This is the moving contact of a 40 A breaker pole. The datum is the 2 mm pin it turns on, switch off; "back" is toward the rail.

- Levers on both sides of the arm leave 2.3 mm for it.
- A fixed 2 mm pin, 10.2 back and 3.0 up, stops the arm from above.
- A coil spring, 4.4 mm outside and 3.0 mm inside, pushes up from below, its end 7.2 back and 0.4 down. Closed, it gives 25 N at a 5.8 mm lever, and the arm tilts on it.
- The fixed silver contact is 4 mm long, centred 29.2 back, its face 1.45 up.
- A copper arc runner lies 11.4 down, from 29.7 to 37.2 back.
- A braid joins about 16 back.

To close, the datum pin moves 3.8 down and 2 back. Open contacts need 5 mm of air. The arc must pass from arm to runner. Life is 4,000 operations; volume is 1,000,000 a year.

Carrying 40 A with little heat calls for copper, and a flat lever can be blanked from 2 mm strip in one stroke. Between braid and contact it is about 3.6 mm deep: 40 A / 7.2 mm² = 5.6 A/mm². The force at the contact point is only 25 x 5.8 / 28 = 5.2 N, so oxide must be kept off it. Silver plating, 8 µm thick, does that only while it is new: each break at 40 A draws an arc, which burns through 8 µm long before 4,000 operations; the bare copper then oxidises and the contact runs hot. So the arm carries a solid silver-tin-oxide tip, 3 mm long, 2 mm wide and 1 mm thick, resistance-brazed on a flat seat. The tip's back is fine silver, as braze hardly wets the oxide. The rest of the arm needs no plating.

The tip is rounded to 2 mm radius and touches 28 mm from the pin. Open, it leaves about 5.5 mm of air. The arm runs on 6.9 mm past its crown and ends 2.2 mm above the runner, so the arc's foot can step across.

The spring sits on a round nose of 2 mm radius that dips into its bore, so the arm can tilt without bending the spring. In front of the nose the underside is cut away for the spring's rim. A hump on top keeps 2.1 mm of depth there: 20 N x 5 mm / 1.47 mm³ = 68 MPa.

CAD program (CadQuery, mm):

```python
"""Contact arm. Its spring holds it under the fixed pin; once the contacts touch, it lifts off and the spring presses them.

The spring's end swivels on a round, greased nose, so that the arm's turn does not bend it."""

from math import sqrt
import cadquery as cq

PIN_D = 2
FIT = 0.1
PIVOT = (-43, 35.4)
ELBOW = (-53.2, 32.4)
ARM_T = 2
SPRING_AT = (-46, 23.35)
SPRING_SEAT = 32
SWIVEL_D, SWIVEL_RELIEF, ARM_HUMP = 4, 33.7, 35.8
TIP_L, TIP_T, TIP_R, TIP_X, TIP_SEAT = 3, 1, 2, -25.5, 27.25
CONTACT_SPRING = (0.7, 4.4, 6, 10.4, SPRING_SEAT - SPRING_AT[1])  # 5 N at the contact


def disc(d, centre):
    return cq.Workplane("XY").moveTo(*centre).circle(d / 2).extrude(ARM_T / 2, both=True)


def box(x0, x1, y0, y1):
    """A block as thick as the arm, as x from, x to, y from, y to."""
    return cq.Workplane("XY").box(x1 - x0, y1 - y0, ARM_T).translate(((x0 + x1) / 2, (y0 + y1) / 2, 0))


def outline(points, radius):
    return cq.Sketch().polygon([*points, points[0]]).vertices().fillet(radius).reset()


under_pin, x, bore = PIVOT[1] - PIN_D / 2, SPRING_AT[0], CONTACT_SPRING[1] - 2 * CONTACT_SPRING[0]
swivel = (x, SPRING_SEAT + sqrt(SWIVEL_D**2 + ARM_T**2 - bore**2) / 2)

arm = outline([(-54.8, SWIVEL_RELIEF), (-51.5, ARM_HUMP), (-47.6, ARM_HUMP), (-44.6, under_pin), (-41, under_pin),
               (-35, 30.2), (-27.2, TIP_SEAT), (-23.1, TIP_SEAT), (-18.6, 25), (-18.6, 23.2), (-26, 23.2),
               (-33, 25.2), (-42.3, 29.4), (-43, SPRING_SEAT), (x, SPRING_SEAT), (x, SWIVEL_RELIEF)], 0.8)
nose = disc(SWIVEL_D, swivel).cut(box(x - SWIVEL_D, x + SWIVEL_D, under_pin, ARM_HUMP))

# silver-tin-oxide tip, brazed on the copper; the disc rounds its crown
tip = box(TIP_X - TIP_L / 2, TIP_X + TIP_L / 2, TIP_SEAT, TIP_SEAT + 2 * TIP_T).intersect(
    disc(2 * TIP_R, (TIP_X, TIP_SEAT + TIP_T - TIP_R))
)

# the two inner corners at the ends of the swivel's relief
relief_corners = cq.selectors.BoxSelector(
    (-51.3, SWIVEL_RELIEF - 0.1, -ARM_T), (x - SWIVEL_D / 2 + 0.3, SWIVEL_RELIEF + 0.1, ARM_T)
)

result = (
    cq.Workplane("XY")
    .placeSketch(arm)
    .extrude(ARM_T / 2, both=True)
    .union(disc(5.2, ELBOW))
    .union(nose)
    .edges("|Z")
    .edges(relief_corners)
    .fillet(0.5)
    .cut(disc(PIN_D + FIT, ELBOW))
    .union(tip)
    .translate((-ELBOW[0], -ELBOW[1], 0))
)
```
